This fitting ties a landing leg to the underside of a drone's frame plate. Origin on the plate's underside, where the leg's axis meets it.

The leg is a 20 mm tube that leans 25 degrees outward in y. Its end is cut slanted and bears on the plate itself. It has a 4.2 mm cross hole along x, 24 mm down its axis. The plate offers M3 nuts at x = ±17.5, y = ±10. A plastic shell's floor lies 4.6 to 7 mm below the plate, with an opening 48 x 38 mm round your part that is filled with sealant.

In flight the tank hangs on the legs, about 100 N down on each with up to 4 N m of bending about x. A hard landing pushes up with 200 N. Spray and mud reach it. 4,000 a year.

Because the tube's end stands on the plate, most of a landing's push passes the fitting by. What is left is to hang 100 N and resist 4 N m. Glass-filled nylon does that, doesn't corrode, and can be moulded with its slanted face ready.

A flange 44 x 34 mm and 4.5 thick lies flat on the plate. Its two ends and its inner side lean with the leg, and draft takes 0.2 mm off them. That leaves the sealant 2 mm at the two ends and 4.3 on the inner side. The outer side stands square to the plate. If it leaned too, its lower edge would stand 4.5 x tan 25° = 2.1 mm further out, less 0.2 of draft: that would leave only 0.1 mm, and the flange would catch on the shell as it goes in. Square, it leaves 2 mm, and still draws along the leg. Below the flange the leaning sleeve comes closer, to 1.4 mm from the shell at the floor's lower face. The flange's four screws are 20 mm apart in the direction of the lean. Bending puts 4 / 0.02 / 2 = 100 N on each of two screws and the hanging load adds 25 N, which is light for M3.

From the flange a sleeve follows the leg to 34 mm down its axis, with a wall that thins from 3.1 mm at the plate to 2.4 at the lead-in. A 4.2 mm cross hole 24 mm down takes a bolt that carries the hanging load. Flats on the sleeve's two sides give the bolt's head and nut a square seat.

The tool opens along the leg's axis, so the socket is a straight core. It has slight draft, is tightest at the plate, and has a lead-in at its mouth.

The model, in build123d:

```python
"""Leg seat. A slanted socket under a flange; the origin is where the leg's axis meets the plate's underside.
Here z runs up the leg and y inward, so the flange's face is tilted by 25 degrees."""

import math
from collections import namedtuple
from build123d import *

DRAFT = 1.5
FINE_DRAFT = 0.6
M3_CLEAR = 3.4
SEAT_PLAY = 0.1
COLLAR_FLAT = 9
STRUT_D = 20
SPLAY = 25
SEAT_FLANGE, SEAT_T, SEAT_L, SEAT_BOLT, SEAT_SCREWS, SEAT_D = (44, 34), 4.5, 34, 24, (17.5, 10), 26
SIN, COS = math.sin(math.radians(SPLAY)), math.cos(math.radians(SPLAY))
Bore = namedtuple("Bore", "at along d depth kind", defaults=("drill",))


def tan(degrees):
    return math.tan(math.radians(degrees))


def four(x, y):
    return [(i * x, j * y) for i in (-1, 1) for j in (-1, 1)]


def bored(bores):
    """The room that a list of jig-drilled holes takes."""
    return [Solid.make_cylinder(b.d / 2, b.depth, Plane(b.at, z_dir=b.along)) for b in bores]


def boss(at, along, d, h, draft=DRAFT):
    """A round boss, d across at its root."""
    return Solid.make_cone(d / 2, d / 2 - h * tan(draft), h, Plane(at, z_dir=along))


def socket_mouth(at, along, d):
    """A lead-in at the mouth of a socket."""
    return Solid.make_cone(d / 2 + 0.8, d / 2 - 0.2, 1, Plane(at, z_dir=along))


def socket(at, along, d, depth):
    """The room of a moulded socket for a tube: closest at its far end, with draft and a lead-in."""
    return boss(at, along, d + SEAT_PLAY + 2 * depth * tan(FINE_DRAFT), depth, FINE_DRAFT) + socket_mouth(at, along, d)


def across(z, d, width, axis="x", kind="drill"):
    """A hole straight through, along x or y."""
    return Bore((-width / 2, 0, z), (1, 0, 0), d, width, kind) if axis == "x" else Bore((0, -width / 2, z), (0, 1, 0), d, width, kind)


SEAT_FACE = Plane((0, 0, 0), x_dir=(1, 0, 0), z_dir=(0, -SIN, COS))
SEAT_BORES = [across(-SEAT_BOLT, 4.2, SEAT_D + 1)]
SEAT_BORES += [Bore(tuple(SEAT_FACE.from_local_coords((x, y, 0))), (0, SIN, -COS), M3_CLEAR, SEAT_T) for x, y in four(*SEAT_SCREWS)]
drilled = True

with BuildPart() as sleeve:
    add(boss((0, 0, 8), (0, 0, -1), SEAT_D + 0.5, SEAT_L + 8, FINE_DRAFT))
    with BuildSketch(Plane.XY.offset(8)):
        Rectangle(SEAT_D + 1, COLLAR_FLAT)
    extrude(amount=-SEAT_L - 8, taper=FINE_DRAFT)
    split(bisect_by=SEAT_FACE.offset(-1), keep=Keep.BOTTOM)
with BuildPart() as seat:
    with BuildSketch(SEAT_FACE):
        RectangleRounded(*SEAT_FLANGE, 4)
    with BuildSketch(Plane((0, 0, -SEAT_T / COS), SEAT_FACE.x_dir, SEAT_FACE.z_dir)):
        # The outer side stands square to the plate, clear of the shell; the others lean with the leg
        with Locations((0, SEAT_FLANGE[1] / 2 - 0.2)):
            RectangleRounded(SEAT_FLANGE[0] - 0.4, SEAT_FLANGE[1] - 0.2 - SEAT_T * tan(SPLAY), 3.8, align=(Align.CENTER, Align.MAX))
    loft(ruled=True)
    add(sleeve.part)
    add(socket((0, 0, -SEAT_L), (0, 0, 1), STRUT_D, SEAT_L + 5), mode=Mode.SUBTRACT)
    if drilled:
        add(bored(SEAT_BORES), mode=Mode.SUBTRACT)

result = seat.part
```
